- Holds an amplifier socket and a 9 V battery in an instrument's thin side wall.
- Datum: the centre of the wall's opening, on its outer face; x along the wall, y up, z out.
- Wall: R66 convex along x. Opening 46.6 x 36.4 mm, R3 corners; 75 mm free behind.
- Four 2 mm countersunk screws, square to the wall, 24.5 mm along it either way, at y = ±21.5.
- Socket: M9 bush 5.5 mm long, 13 mm body, 0.5 mm washer, 2 mm nut; 40 N plug force.
- Battery 17.5 x 26.5 x 46 mm, on end, over foam squeezed to 5.5 mm; its 3.5 mm snap tops out at z = -2.
- Lid, from the battery's axis: rim 19.7 x 28.5 mm; 8 mm toe to y = -16.2; 11 mm latch to 18.6, 10.2 mm deep, its barb to 19.5 under the box's edge.
- The battery's leads leave under the toe, deeper in the box.
- 10,000 a year.

Socket and battery must share one 46.6 mm opening. The socket sits at x = -13 and the bay at x = 11, where its outer wall clears the opening by about 0.8 mm.

The box is moulded in black ABS. Its 58 x 51 x 2.5 mm flange follows the wall's curve and spreads the plug's push over it. The screw holes stand square to the curve, so the heads seat flat.

A nut can't seat on a curved face, so a flat boss rises to z = 2.8. The panel there is 2.5 mm thick: with washer and nut it uses 5 mm of the 5.5 mm bush.

Snap, battery and foam put the bay's floor at z = -57. So deep a pocket needs draft: 1.1 degrees opens it from 17.9 x 26.9 mm at the floor to about 20 x 29 mm at the mouth, which locates the lid's rim.

A slot in the lower end wall takes toe and leads. A pocket at the upper end gives the latch room to bend.

The part in FreeCAD (millimetres):

```python
"""Jack box."""

import FreeCAD as App
import Part
from FreeCAD import Vector
from math import cos, degrees, radians, sin, tan

DEPTH = 74
RIM_R = 66  # the rim's arc at the jack's port
FLANGE_T, FLANGE_H, CASE_WALL = 2.5, 51, 1.5
CASE_SCREW_Y, CASE_HOLE, CASE_SINK = FLANGE_H / 2 - 4, 2.3, 4.1  # the screws stand two diameters in from the edge
DEEP_DRAFT = 1.1
PORT_FLANGE, PORT_SCREWS = 58, 24.5  # screws: along the rim, either way from the port's middle
JACK_X, JACK_SEAT, JACK_THREAD = -13, 2.8, 9  # 6.35 mm jack socket, M9 x 0.75 bush
BATTERY = (17.5, 26.5, 46)  # 6LR61 block without its studs
BAY_X = 11
BAY_Y = -1.6
BATTERY_TOP = -5.5
PAD_T = 8
PAD_SQUEEZE = 2.5
BAY_FLOOR = BATTERY_TOP - BATTERY[2] - PAD_T + PAD_SQUEEZE
LUG_W = 8
LATCH_W = 11
LATCH_Y = 18.6
LATCH_BEND = (15.45, -8.4)  # y and z of the middle of the latch's U


def port_body(inset):
    """The body's bulk, inset from its wall, in a case's coordinates."""
    body = Part.makeCylinder(RIM_R - inset, DEPTH, Vector(0, 0, -DEPTH / 2))
    return body.rotated(Vector(0, 0, 0), Vector(1, 0, 0), 90).translated(Vector(0, 0, -RIM_R))


def rounded_rect(width, length, radius, z):
    """A level, centred rectangular wire with rounded corners."""
    x, y = width / 2 - radius, length / 2 - radius
    arcs = [
        Part.makeCircle(radius, Vector(cx, cy, z), Vector(0, 0, 1), start, start + 90)
        for cx, cy, start in ((x, y, 0), (-x, y, 90), (-x, -y, 180), (x, -y, 270))
    ]
    edges = []
    for arc, following in zip(arcs, arcs[1:] + arcs[:1]):
        edges += [arc, Part.makeLine(arc.Vertexes[-1].Point, following.Vertexes[0].Point)]
    return Part.Wire(edges)


def drafted_block(width, length, radius, height):
    """A block with rounded corners that widens upward from z = 0."""
    grow = height * tan(radians(DEEP_DRAFT))
    foot = rounded_rect(width, length, radius, 0)
    top = rounded_rect(width + 2 * grow, length + 2 * grow, radius + grow, height)
    return Part.makeLoft([foot, top], True, True)


def flange():
    """A case's curved flange; its four countersunk holes stand square to it."""
    plate = Part.Face(rounded_rect(PORT_FLANGE, FLANGE_H, 4, -14)).extrude(Vector(0, 0, 20))
    plate = plate.common(port_body(-FLANGE_T))
    top = max(plate.Faces, key=lambda face: face.CenterOfMass.z)
    plate = plate.makeFillet(1, top.Edges).cut(port_body(0))

    turn = degrees(PORT_SCREWS / RIM_R)
    lift = 1  # the countersinks start clear of the curved face
    reach = RIM_R + FLANGE_T + lift
    sink_r = CASE_SINK / 2 + lift
    for angle in (-turn, turn):
        s, c = sin(radians(angle)), cos(radians(angle))
        down = Vector(-s, 0, -c)
        for y in (-CASE_SCREW_Y, CASE_SCREW_Y):
            seat = Vector(reach * s, y, reach * c - RIM_R)
            hole = Part.makeCylinder(CASE_HOLE / 2, 6 + lift, seat, down)
            sink = Part.makeCone(sink_r, 0, sink_r, seat, down)
            plate = plate.cut(hole.fuse(sink))
    return plate


def bay_room():
    """The battery's bay, with a pocket at one end for the lid's latch."""
    room = drafted_block(BATTERY[0] + 0.4, BATTERY[1] + 0.4, 0.8, 5 - BAY_FLOOR)
    floor = min(room.Faces, key=lambda face: face.CenterOfMass.z)
    room = room.makeFillet(0.5, floor.Edges).translated(Vector(BAY_X, BAY_Y, BAY_FLOOR))
    pocket = drafted_block(LATCH_W + 1.2, 8, 0.5, 16).translated(
        Vector(BAY_X, BAY_Y + LATCH_Y - 0.1 - 8 / 2, LATCH_BEND[1] - 3)
    )
    return room.fuse(pocket)


case_h = CASE_WALL - BAY_FLOOR + 2
box = drafted_block(BATTERY[0] + 3.3, BATTERY[1] + 3.3, 2, case_h).translated(
    Vector(BAY_X, BAY_Y, BAY_FLOOR - CASE_WALL)
)

# a slot in the end wall takes the lid's lug and the battery's leads
sections = []
for z in (0, case_h):
    shrink = z * tan(radians(DEEP_DRAFT))
    x, y = (LUG_W + 3.2) / 2 - shrink, 8 / 2 - shrink
    sections.append(
        Part.makePolygon([Vector(-x, -y, z), Vector(x, -y, z), Vector(x, y, z), Vector(-x, y, z), Vector(-x, -y, z)])
    )
slot = Part.makeLoft(sections, True, True).translated(
    Vector(BAY_X, BAY_Y + 1 - BATTERY[1] / 2 - 8 / 2, BAY_FLOOR - CASE_WALL)
)
box = box.cut(slot).common(port_body(0))

# the jack's seat
jack_seat = Part.makeCone(9.5, 8.5, 8, Vector(JACK_X, 0, JACK_SEAT - 8)).cut(port_body(-1))

box = box.fuse(flange()).fuse(jack_seat).removeSplitter().cut(bay_room())

jack_room = Part.makeCone(7.2, 7, 6, Vector(JACK_X, 0, JACK_SEAT - FLANGE_T - 6))
jack_hole = Part.makeCylinder(JACK_THREAD / 2 + 0.15, 8, Vector(JACK_X, 0, JACK_SEAT - FLANGE_T - 8 / 2))
box = box.cut(jack_room).cut(jack_hole).removeSplitter()

result = box
Part.show(result)
```
